When a 40.5 kV circuit breaker stands in its cubicle, an earthed metal barrier on its roof closes the upper part of the cubicle's opening, between the poles and the electrician.

- Heights count from the roof, widths from the middle. The opening reaches 500 mm to each side and up to 424 mm; its frame must be overlapped by about 20 mm.
- The roof is 840 mm wide. It has four M6 threads at ±130 and ±390 mm, 18 mm in front of the barrier's rear face, on the electrician's side.
- Beside the case, two separate wings close the opening up to height 3 mm.
- A folded cap along the top and an angle down each side stiffen the barrier. Their M6 screws are at ±508 mm, heights 230 and 425 mm.
- A 32 mm conduit passes at 202 mm to the right, seen from the poles, height 28 mm; its grommet needs 40 mm.
- No gap may admit a finger.
- Condensation occurs. 500 a year.

The barrier is a flat sheet 1050 mm wide that ends 444 mm above the roof. It overlaps the opening by 25 mm at each side and 20 mm at the top.

Cap and side angles provide the stiffness, so 2 mm steel will do, and the sheet with its foot weighs about (1050 × 440 + 836 × 30) × 2 × 7.85 × 10⁻⁶ = 7.6 kg. It is laser-cut and folded once, as 500 a year don't repay a tool, and powder-coated against condensation.

The fold makes a foot 30 mm deep and 836 mm wide, which stays on the 840 mm roof. It points toward the electrician, so its four screws are put in from there and not from among the poles. Teeth under their heads can cut through the paint to earth the sheet.

Beyond the foot the sheet starts 4 mm above the roof. That clears the wings by 1 mm, far too little for a finger. Three 5 mm holes are equally safe, and the conduit's grommet fills its 40 mm hole.

The part in CadQuery (millimetres):

```python
"""Barrier. z = 0 is under the breaker's wheels, 630 below the roof; y runs from the poles toward the electrician."""

import cadquery as cq

SIDES = (-1, 1)
CLEAR = {3: 3.4, 4: 4.5, 5: 5.5, 6: 6.6, 8: 9, 10: 11, 12: 13.5, 16: 17}  # clearance holes
CASE_X = 420
ROOF_Z = 630
BARRIER_X, BARRIER_Y, BARRIER_Z, BARRIER_T = 525, 270, 1076, 2
BARRIER_FLANGE = 30
BARRIER_HOLES = ((0, 1034), (160, 897), (184, 897))
EDGE_SCREW_X, EDGE_SCREW_ZS = 508, (1055, 860, 253)
FLANGE_SCREW_Y = BARRIER_Y + 18
BARRIER_SCREW_XS = (-390, -130, 130, 390)
CONDUIT_HOLE = 40
CONDUIT_TOP = (202, 658)

front = BARRIER_Y + BARRIER_T
bottom, top = ROOF_Z + 2 * BARRIER_T, BARRIER_Z - BARRIER_T
inner, outer = BARRIER_T, 2 * BARRIER_T  # bend radii

plate = cq.Workplane("XY", origin=(0, BARRIER_Y, bottom)).box(
    2 * BARRIER_X, BARRIER_T, top - bottom, centered=(True, False, False)
)

# The flange, with its bend and a short overlap up the plate
flange = (
    cq.Workplane("YZ")
    .moveTo(BARRIER_Y, ROOF_Z + 10)
    .lineTo(BARRIER_Y, ROOF_Z + outer)
    .tangentArcPoint((outer, -outer))
    .lineTo(BARRIER_Y + BARRIER_FLANGE, ROOF_Z)
    .lineTo(BARRIER_Y + BARRIER_FLANGE, ROOF_Z + BARRIER_T)
    .lineTo(front + inner, ROOF_Z + BARRIER_T)
    .tangentArcPoint((-inner, inner))
    .lineTo(front, ROOF_Z + 10)
    .close()
    .extrude(CASE_X - 2, both=True)
)

barrier = (
    plate.union(flange)
    # Holes through the plate
    .copyWorkplane(cq.Workplane("XZ", origin=(0, BARRIER_Y, 0)))
    .pushPoints([(s * EDGE_SCREW_X, z) for s in SIDES for z in EDGE_SCREW_ZS[:2]])
    .hole(CLEAR[6], BARRIER_T)
    .pushPoints(BARRIER_HOLES)
    .hole(5, BARRIER_T)
    .pushPoints([CONDUIT_TOP])
    .hole(CONDUIT_HOLE, BARRIER_T)
    # Screw holes through the flange
    .copyWorkplane(cq.Workplane("XY", origin=(0, 0, ROOF_Z + BARRIER_T)))
    .pushPoints([(x, FLANGE_SCREW_Y) for x in BARRIER_SCREW_XS])
    .hole(CLEAR[6], BARRIER_T)
)

result = barrier
```
